The blade motor of a robot mower hangs in a round cup that moves up and down through a hole in the hull. Your part keeps water and clippings out of that gap at every cutting height, for years outdoors.

Radii are from the spindle's axis. The cup is 32 mm in radius. The hull's opening is a chimney of 46.5 mm bore radius, with a flat rim 3 mm wide on top. From the cup's flat underside up to that rim is 19.5 mm with the cutter raised and 59.5 mm with it lowered. Below the cup a flat ring, radius 20.5 to 33, clamps one end; three 6.2 mm pillars stand in it at radius 26, at 60°, 180° and 300°. A screwed ring clamps the other end on the rim. Both clamps close on hard stops set to your thickness, with a 0.25 mm bead. It carries no load. Quantity 30,000 yearly.

Forty millimetres of travel in a gap 14.5 mm wide rules out a flat diaphragm, so the wall is folded. Three folds between radii 35.5 and 44 clear both the cup and the chimney.

EPDM stands ozone, weather and wet grass. The wall is 1.2 mm thick. Measured along the folds it is about 61.5 mm long, against 60.7 mm between the middles of its lips with the cutter down, and the upper lip has another 11 mm free inside the chimney's bore, so it is never pulled taut. With the cutter up 20.7 mm remains, far more than the stacked layers need.

Each end is a flat lip. The lower one turns inward under the cup, with three 6.6 mm holes for the pillars; the upper one turns outward over the chimney's rim. The clamps' beads press into them by a fifth of their thickness, which seals without much screw force. It is moulded at half travel, so it stretches and folds by 20 mm each way. Two side jaws free the outside, and the rubber is stripped off its core.

Flexing rubber starts to tear at sharp corners, so each corner of the folded wall has a radius of 0.5 mm inside and 1.7 mm outside. The two arcs share a centre, which keeps the wall 1.2 mm thick round the bend.

CAD program (CadQuery, mm):

```python
"""Bellows, drawn at half travel; z points up, and z = 0 is 26.5 mm below the cup's underside."""

import math
import cadquery as cq

CUT_Z = 40
GUARD_SCREW_R = 26
CUP_Z = 26.5
CHIMNEY_R = 46.5
CHIMNEY_TOP = 106
BELLOWS_T = 1.2
BELLOWS_FOLDS = 3
BELLOWS_R = (35.5, 44)
BELLOWS_BEND = 0.5  # inside radius of the wall's corners; sharp ones would start tears


def shifted(points, d):
    """A line of points moved by d to its right, mitred at the corners."""
    def normal(a, b):
        length = math.dist(a, b)
        return (b[1] - a[1]) / length, (a[0] - b[0]) / length
    n, out = len(points), []
    for i, p in enumerate(points):
        u = normal(points[i - 1], p) if i else normal(p, points[1])
        v = normal(p, points[i + 1]) if i < n - 1 else u
        k = d / (1 + u[0] * v[0] + u[1] * v[1])
        out.append((p[0] + (u[0] + v[0]) * k, p[1] + (u[1] + v[1]) * k))
    return out


def turned(profile):
    """A profile (r, z, corner radius) revolved about the z axis; it starts at a sharp corner."""
    points = [cq.Vector(c[0], c[1]) for c in profile]
    wire = cq.Workplane("XZ").moveTo(points[0].x, points[0].y)
    for i in range(1, len(points)):
        p, r = points[i], profile[i][2]
        if not r:
            wire = wire.lineTo(p.x, p.y)
            continue
        u = (points[i - 1] - p).normalized()
        v = (points[(i + 1) % len(points)] - p).normalized()
        half = u.getAngle(v) / 2
        start = p + u * (r / math.tan(half))
        middle = p + (u + v).normalized() * (r / math.sin(half) - r)
        end = p + v * (r / math.tan(half))
        wire = wire.lineTo(start.x, start.y).threePointArc((middle.x, middle.y), (end.x, end.y))
    return wire.close().revolve(360, (0, 0), (0, 1))


def bellows_line():
    low, high = CUP_Z - BELLOWS_T / 2, CHIMNEY_TOP - CUT_Z + BELLOWS_T / 2
    folds = [(BELLOWS_R[k % 2], low + (high - low) * k / (2 * BELLOWS_FOLDS)) for k in range(2 * BELLOWS_FOLDS)]
    return [(21, low), *folds, (BELLOWS_R[0], high - 3), (BELLOWS_R[0], high), (CHIMNEY_R + 3, high)]


def bellows_face(way):
    """The wall's face to the right (1) or left (-1) of its middle, with rounded corners."""
    line = shifted(bellows_line(), way * BELLOWS_T / 2)
    turns = [way * ((p[0] - a[0]) * (q[1] - p[1]) - (p[1] - a[1]) * (q[0] - p[0])) for a, p, q in zip(line, line[1:], line[2:])]
    rounded = [(*p, BELLOWS_BEND + (BELLOWS_T if turn > 0 else 0)) for p, turn in zip(line[1:], turns)]  # the outside of a bend is a wall's thickness larger
    return [(*line[0], 0), *rounded, (*line[-1], 0)]


guard_screws = (
    cq.Workplane("XY", origin=(0, 0, CUP_Z - 2))
    .polarArray(GUARD_SCREW_R, 60, 360, 3)
    .circle(6.6 / 2)
    .extrude(3)
)

bellows = turned(bellows_face(1) + bellows_face(-1)[::-1]).cut(guard_screws)

result = bellows
```
